This cover closes the top of a cleaning robot behind its lid and holds the touch screen. Positions are in mm from the floor under the drive axle: x left, y rearward, z up.
- Screen: glass 262 × 160 × 5 on a body 210 × 148 × 11, centred at x 0, y 130, lying level. Its lead drops from the middle.
- Support below: a flat steel top at z 978 with M5 nuts at x ±116, y 75 and 185.
- Side ribs: one M4 nut each side at z 916, y −112.
- Rear shell's upper edge: z 868 at y −135, 853 at y 100, 836 at y 320.
- Lid: half width 196 at y −130, narrowing to 184 at its rear edge, y 20. It needs 3 clear.
- Front cover meets it at y −130.
- Wet hands and splashes; no screw should show round the screen.
- 1,500 a year.

The screen decides the shape. It lies in a recess of 263 × 161 whose floor is at z 982. That floor is 4 mm thick, so it rests on the steel top at 978, and a hand on the screen presses on steel. The 16 mm deep screen ends flush with a plinth at z 998, whose sides lean 25° from the vertical and shed water.

Four M5 screws go through the recess floor. They sit outside the screen's 210 mm body but under its 262 mm glass, so the screen hides them. A 24 mm hole in the middle passes the lead. Left open, the gap of about 0.7 mm round the glass would let water run down and through this hole into the robot. So the screen is centred with shims, which leaves no side too tight to fill, and once they are out the gap is filled all round with neutral-cure silicone, to the glass's depth of 5 mm; it is cut when the screen has to come out.

Injection-moulded ABS suits a part with a recess above and a 4 mm skin all round. It is pulled upright, with a slide at the front edge. The cap stands 1 mm off the rear shell and 3 mm off the lid. The holes for the two side screws and the lead are drilled in a jig.

CAD program (CadQuery, mm):

```python
"""Rear cap."""

import math
import cadquery as cq

WALL = 4
SPLIT_Y = -130  # front and rear mouldings meet at the widest line
SEAM = 1
DRAFT = 1
ROOT_R = 2
FRONT = [(170, 170, 279, 380, 122, 3.1), (300, 300, 277, 385, 132, 3.1), (470, 470, 271, 385, 160, 3.0), (610, 610, 264, 378, 190, 2.9), (750, 760, 253, 364, 220, 2.75),
         (850, 875, 240, 348, 228, 2.65), (900, 935, 230, 337, 228, 2.6), (924, 963, 223, 327, 225, 2.6), (942, 980, 213, 311, 218, 2.65), (956, 990, 196, 285, 215, 2.7),
         (978, 996, 147, 205, 155, 2.7), (992, 999, 85, 110, 82, 2.7), (1000, 1000, 16, 16, 12, 2.5)]
REAR = [(170, 170, 279, 425, 130, 3.2), (300, 300, 277, 428, 135, 3.2), (470, 470, 271, 427, 140, 3.2), (610, 610, 264, 422, 145, 3.2), (755, 760, 253, 414, 150, 3.2),
        (865, 875, 240, 404, 150, 3.2), (922, 935, 230, 396, 150, 3.2), (946, 963, 223, 388, 148, 3.2), (962, 980, 213, 374, 144, 3.2), (972, 990, 196, 350, 136, 3.2),
        (984, 996, 147, 255, 110, 3.0), (993, 999, 85, 135, 70, 2.8), (1000, 1000, 16, 16, 12, 2.5)]
RINGS = [2, 3, 5, 11, 6, 3, 2, 2, 2, 2, 2, 2]  # sections between one row and the next
LEVELS = [k + j / count for k, count in enumerate(RINGS) for j in range(count)] + [len(RINGS)]
STATIONS = [0, 3, 6, 8, 10, 11.5, 13, 14.5, 16, 17.5, 19, 21, 23, 25, 27, 29, 31, 33, 35, 37, 38.5, 40]  # closer together at the scoop's flanks
ACROSS = [-k / 40 for k in STATIONS[:0:-1]] + [k / 40 for k in STATIONS]
LID_ROW = 9
FLANK_BOW = 4
CAP_EDGE = [(-135, 868), (100, 853), (320, 836)]


def row_at(rows, v):
    """The ring at v (row number and fraction), on curves through the rows that never overshoot them."""
    steps = [math.dist((a[0], a[3]), (b[0], b[3])) for a, b in zip(FRONT, FRONT[1:])]
    rates = [[(q - p) / h for p, q in zip(a, b)] for a, b, h in zip(rows, rows[1:], steps)]
    slopes = [rates[0], *([2 * p * q / (p + q) if p * q > 0 else 0 for p, q in zip(a, b)] for a, b in zip(rates, rates[1:])), rates[-1]]
    k = min(max(int(v), 0), len(steps) - 1)
    t, h = v - k, steps[k]
    return [(1 + 2 * t) * (1 - t) ** 2 * a + t * (1 - t) ** 2 * h * p + t * t * (3 - 2 * t) * b + t * t * (t - 1) * h * q
            for a, b, p, q in zip(rows[k], rows[k + 1], slopes[k], slopes[k + 1])]


def skin_point(way, u, v):
    """A point of the front (way -1) or rear (1) skin: u runs from the middle (0) over the corner (0.8) to the widest line (1), v up the rows."""
    z_end, z_side, half, reach, corner, n = row_at(FRONT if way < 0 else REAR, v)
    turn = min(abs(u) / 0.8, 1) * math.pi / 2
    a, b = 0.55 * math.sin(turn), math.cos(turn)
    size = (a ** n + b ** n) ** (1 / n)
    out = (reach - corner + corner * b / size) if abs(u) <= 0.8 else (reach - corner) * (1 - abs(u)) / 0.2
    lean = out * math.tan(math.radians(DRAFT)) + FLANK_BOW * (out / 250) ** 2
    x = math.copysign(a / size * (half - lean * half / 250), u)
    share = out / reach
    z = z_side + (z_end - z_side) * (0.2 * share + 0.8 * share * abs(share))
    return cq.Vector(x, SPLIT_Y + way * out, z)


def skin_normal(u, v):
    across = skin_point(1, u + 0.002, v) - skin_point(1, u - 0.002, v)
    up = skin_point(1, u, v + 0.01) - skin_point(1, u, v - 0.01)
    return across.cross(up).normalized() * -1


def on_skin(y, z):
    """The point of the rear skin with the two given coordinates (x >= 0), and its outward normal."""
    def miss(u, v):
        p = skin_point(1, u, v)
        return p.y - y, p.z - z

    u, v = min(((i / 20, j / 4) for i in range(21) for j in range(48)), key=lambda p: math.hypot(*miss(*p)))
    for _ in range(12):
        (p, q), (pu, qu), (pv, qv) = miss(u, v), miss(u + 1e-4, v), miss(u, v + 1e-4)
        a, b, c, d = (pu - p) / 1e-4, (pv - p) / 1e-4, (qu - q) / 1e-4, (qv - q) / 1e-4
        u, v = u - (d * p - b * q) / (a * d - b * c), v - (a * q - c * p) / (a * d - b * c)
    return skin_point(1, u, v), skin_normal(u, v)


def ring(v, depth):
    """The points of one half of a section, depth under the outer face; the first and the last section are flat."""
    if v == len(RINGS):
        return [skin_point(1, u, v) - cq.Vector(0, 0, depth) for u in ACROSS]
    points = [skin_point(1, u, v) - skin_normal(u, v) * depth for u in ACROSS]
    return points if v else [cq.Vector(p.x, p.y, FRONT[0][0] - depth) for p in points]


def skin(depth=0):
    """The rear half of the body as a solid, depth under the outer face; it runs a little past the widest line."""
    sections = []
    for v in LEVELS:
        points = ring(v, depth)
        for k in (0, -1):
            points[k] = cq.Vector(points[k].x, SPLIT_Y - (0.3 + depth / 10), points[k].z)
        sections.append(cq.Wire.assembleEdges([cq.Edge.makeSpline(points, parameters=ACROSS), cq.Edge.makeLine(points[-1], points[0])]))
    return cq.Workplane(obj=cq.Solid.makeLoft(sections))


SEAM_TAB_Z = 916
TAB_REACH = 18
SEAM_HOLE = 4.5
LID_BACK, LID_GAP = 20, 3
SCREEN_Y, SCREEN_W, SCREEN_L, PLINTH_Z, SCREEN_FLOOR = 130, 262, 160, 998, 982
SCREEN_LEAD = 24  # hole for the screen's lead; silicone round the glass keeps water from it
CAP_SCREWS = [(s * 116, SCREEN_Y + t * 55) for s in (-1, 1) for t in (-1, 1)]


def side_zone(edge, lift, z_far):
    """All that lies between a seam, raised by lift, and the height z_far."""
    return (
        cq.Workplane("YZ")
        .spline([(y, z + lift) for y, z in edge])
        .lineTo(edge[-1][0], z_far)
        .lineTo(edge[0][0], z_far)
        .close()
        .extrude(400, both=True)
    )


def funnel(plane, w, h, r, length, draft):
    """A drafted opening of w x h from plane, wider at its far end."""
    grow = length * math.tan(math.radians(draft))
    near = cq.Sketch().rect(w, h).vertices().fillet(r)
    far = cq.Sketch().rect(w + 2 * grow, h + 2 * grow).vertices().fillet(r + grow)
    return cq.Workplane(plane).placeSketch(near, far.moved(cq.Location((0, 0, length)))).loft()


def lid_zone(gap):
    """The lid's outline, grown by gap, as a prism; it narrows toward the hinges."""
    half = FRONT[LID_ROW][2]
    points = [skin_point(-1, k / 10, LID_ROW) for k in range(-10, 11)]
    points = [(p.x * (half + gap) / half, p.y + gap * (p.y - SPLIT_Y) / FRONT[LID_ROW][3]) for p in points]
    return (
        cq.Workplane("XY", origin=(0, 0, 935))
        .spline(points)
        .lineTo(half - 12 + gap, LID_BACK + gap)
        .lineTo(12 - half - gap, LID_BACK + gap)
        .close()
        .extrude(100)
        .edges("|Z")
        .edges(">Y")
        .fillet(20 + gap)
    )


def plinth(less, top):
    plane = cq.Plane((0, SCREEN_Y, top), (1, 0, 0), (0, 0, -1))
    return funnel(plane, SCREEN_W + 22 - 2 * less, SCREEN_L + 22 - 2 * less, 18 - less, 58, 25)


def recess(more):
    """The screen's pocket, with the edge of its floor rounded."""
    plane = cq.Plane((0, SCREEN_Y, SCREEN_FLOOR - more), (1, 0, 0), (0, 0, 1))
    pocket = funnel(plane, SCREEN_W + 1 + 2 * more, SCREEN_L + 1 + 2 * more, 7 + more, 30, 1)
    return pocket.faces("<Z").edges().fillet(ROOT_R + more)


# the root of the plinth, where it meets the skin, is rounded
outer = (
    skin()
    .union(plinth(0, PLINTH_Z))
    .edges(cq.selectors.BoxSelector((-220, 0, 900), (220, 300, PLINTH_Z - 1), boundingbox=True))
    .fillet(ROOT_R)
    .cut(recess(0))
)

# the room inside, with both edges of the plinth's rim rounded
room = (
    skin(WALL)
    .union(plinth(2.6, PLINTH_Z - WALL))
    .cut(recess(WALL))
    .faces(cq.selectors.NearestToPointSelector((0, SCREEN_Y, PLINTH_Z - WALL)))
    .edges()
    .fillet(ROOT_R)
)

cover = (
    outer
    .cut(side_zone(CAP_EDGE, SEAM, 100))
    .cut(lid_zone(LID_GAP))
    .cut(cq.Workplane("XY", origin=(-400, -200, 0)).box(800, SPLIT_Y + SEAM / 2 + 200, 1200, centered=False))
)
for x, y in CAP_SCREWS:
    cover = cover.cut(cq.Workplane(obj=cq.Solid.makeCone(5.7 / 2, 5.5 / 2, 8, cq.Vector(x, y, SCREEN_FLOOR - 6), cq.Vector(0, 0, 1))))
cover = cover.cut(room)

# seam screws stand square to the skin
p, n = on_skin(SPLIT_Y + TAB_REACH, SEAM_TAB_Z)
for s in (-1, 1):
    start = p + n * 2
    cover = cover.cut(
        cq.Workplane(obj=cq.Solid.makeCylinder(SEAM_HOLE / 2, 8, cq.Vector(s * start.x, start.y, start.z), cq.Vector(-s * n.x, -n.y, -n.z)))
    )

cover = cover.cut(cq.Workplane("XY", origin=(0, SCREEN_Y, SCREEN_FLOOR - 6)).circle(SCREEN_LEAD / 2).extrude(8))

result = cover
```
